Our telescope's focuser ends in a collar with a 50.9 mm bore, 7.5 mm deep, which opens into a wider tube. Two thumb screws in the collar press inward 3.8 mm below its top face. We need a holder that fits this collar and takes eyepieces with 50.8 mm barrels up to 30 mm long.

With the collar's top face as zero, the eyepiece's shoulder must sit at 36 mm, or the image is out of reach. Leave at least 45 mm clear for the light, and keep the inside from shining. The eyepiece weighs up to 0.5 kg, hangs sideways at times and is changed in the dark by cold fingers. It must be clamped by M4 thumb screws with 6 mm of thread. 3,000 a year.

The holder is an eyepiece barrel below and an eyepiece socket above. I turn it from 6061-T6 and anodise it black, inside too, to keep reflections down.

The lower spigot is 50.8 mm across and 18 mm long, well past the collar's screws, with a 47 mm bore for the light. The body above it is 60 mm across, so it forms a shoulder that seats on the collar. Its top face is 36 mm higher, where the eyepiece's shoulder rests.

The socket is bored to 50.9 mm, which gives a standard barrel 0.1 mm of play. It is 33.5 mm deep, so a 30 mm barrel doesn't touch bottom before its shoulder seats. A chamfer at the mouth helps in the dark. The wall of 4.5 mm gives the M4 screws about six turns of thread. There are two, 120 degrees apart and 8 mm below the top, so they push the barrel against the opposite wall and it can't rock.

The part in FreeCAD (millimetres):

```python
"""Extension tube."""

import FreeCAD as App
import Part
from FreeCAD import Vector

FOCUS_R = 251
DRAW_AT = 114
DRAW_L = 86
COLLAR_H = 15
ADAPTER_SCREWS = (250, 10)
ADAPTER_H = FOCUS_R - DRAW_AT - DRAW_L - COLLAR_H
BIG_BARREL = 50.8
EXTENSION_D = 60


def lathed(*outline):
    """A round body from corners: (diameter, z)."""
    points = [Vector(d / 2, 0, z) for d, z in outline]
    profile = Part.Face(Part.makePolygon(points + points[:1]))
    return profile.revolve(Vector(0, 0, 0), Vector(0, 0, 1), 360)


tube = lathed(
    (47, -18), (BIG_BARREL - 1, -18), (BIG_BARREL, -17.5), (BIG_BARREL, 0),
    (EXTENSION_D, 0), (EXTENSION_D, ADAPTER_H - 0.5), (EXTENSION_D - 1, ADAPTER_H),
    (BIG_BARREL + 1.1, ADAPTER_H), (BIG_BARREL + 0.1, ADAPTER_H - 0.5),
    (BIG_BARREL + 0.1, 2.5), (47, 2.5),
)

# M4 screw holes, right through the wall
screw_hole = Part.makeCylinder(
    4 / 2, 8 + 1, Vector(EXTENSION_D / 2 - 8, 0, ADAPTER_H - 8), Vector(1, 0, 0)
)
for angle in ADAPTER_SCREWS:
    tube = tube.cut(screw_hole.rotated(Vector(0, 0, 0), Vector(0, 0, 1), angle))

result = tube
Part.show(result)
```
